Seal the joint between a robot's foot and the flat cover under it.
- Cover: 146 × 110 mm with fully rounded ends, 2.5 mm aluminium, held by eight M3 screws at (±23, ±50) and (±62, ±23) mm from the centre.
- The space that it closes is 124 × 92 mm at the mouth, also with rounded ends, and has to stay open for wiring.
- The cover lies in a recess 4.2 mm deep and must end at least 0.5 mm inside it, so the seal may take up to 1.2 mm when squeezed.
- Dust, splashed water and some machine oil; 0 to 40 °C.
- The screws squeeze it with no stop under the cover. It should survive being opened for service.
- 300 a year.

Oil rules out natural rubber, so this is NBR, cut flat from sheet with a steel-rule die. A cord in a groove would need a groove milled round the foot, and the flat seat is there already.

The sheet is 1 mm thick and soft, 40 Shore A, because only eight M3 screws through a thin cover press on it. Squeezed by a fifth to 0.8, it leaves the cover 4.2 − 0.8 − 2.5 = 0.9 mm inside the recess.

The outside follows the cover, and the inside follows the 124 × 92 opening. That leaves a land 9 mm wide along the sides and 11 at the ends. The 3.4 mm screw holes lie within the land with at least 2.7 mm of rubber on either side, so water can't get in past the threads.

The part in build123d (millimetres):

```python
"""Floor gasket."""

from build123d import *

CLEAR = {2: 2.4, 2.5: 2.9, 3: 3.4, 4: 4.5}
GASKET = 1
VAULT_L = 124
VAULT_W = 92
FLOOR_L = 146
FLOOR_W = 110
FLOOR_HOLES = [(u * x, v * y) for x, y in ((23, 50), (62, 23)) for u in (-1, 1) for v in (-1, 1)]
thickness = GASKET
opening = (VAULT_L, VAULT_W)

with BuildPart() as part:
    with BuildSketch():
        SlotOverall(FLOOR_L, FLOOR_W)
        with Locations(*FLOOR_HOLES):
            Circle(CLEAR[3] / 2, mode=Mode.SUBTRACT)
        if opening:
            SlotOverall(*opening, mode=Mode.SUBTRACT)
    extrude(amount=thickness)

result = part.part
```
